On the sliding pin of an oven door hinge sit a flat rod, in the middle, and two links, one on each side. Something must fill the space between them, so that the rod stays centred and the links can't lean inwards.

Interfaces, from the pin's axis and the rod's middle plane:
- pin diameter 6 mm;
- rod 1.8 mm thick;
- links' inner faces 3.6 mm from the middle plane, both sides;
- all of them must stay free to turn, with about 0.2 mm of play in total;
- other parts come within 5.8 mm of the pin's axis.

There is only slight side thrust. Grease, 130 °C. Two per hinge, so 600,000 a year.

Each side has 3.6 − 0.9 = 2.7 mm to fill. A plain sleeve 2.6 mm long does it and leaves 0.2 mm over the pair. Since both sides are alike, one part serves for both.

The bore is 6.2 mm, loose on the pin. Outside I take 9 mm: that gives a face 1.4 mm wide against rod and link, and stays 1.3 mm clear of the nearest part.

It carries next to nothing, so soft C10C is enough. At 600,000 a year it is cold formed and pierced from wire, which wastes far less than turning, then tumbled and blackened. It has no undercut or step, so nothing can go in the wrong way round.

CAD program (CadQuery, mm):

```python
"""Collar, about the pin's axis; z = 0 is its face against the rod, 0.9 mm from the rod's middle plane."""

import cadquery as cq

PLAY = 0.2  # of a pin in its punched hole, and beside a piece that turns
ARM_T = 4
LATCH_T = 1
ROD_T = 1.8
SLIDING_PIN_D = 6
COLLAR_D = 9
ROLLER_W = ARM_T + 2 * (LATCH_T + 2 * PLAY)
LINKS_APART = ROLLER_W + 2 * PLAY
COLLAR_L = (LINKS_APART - ROD_T - PLAY) / 2
outside = COLLAR_D
bore = SLIDING_PIN_D + PLAY
length = COLLAR_L

result = cq.Workplane("XY").circle(outside / 2).circle(bore / 2).extrude(length)
```
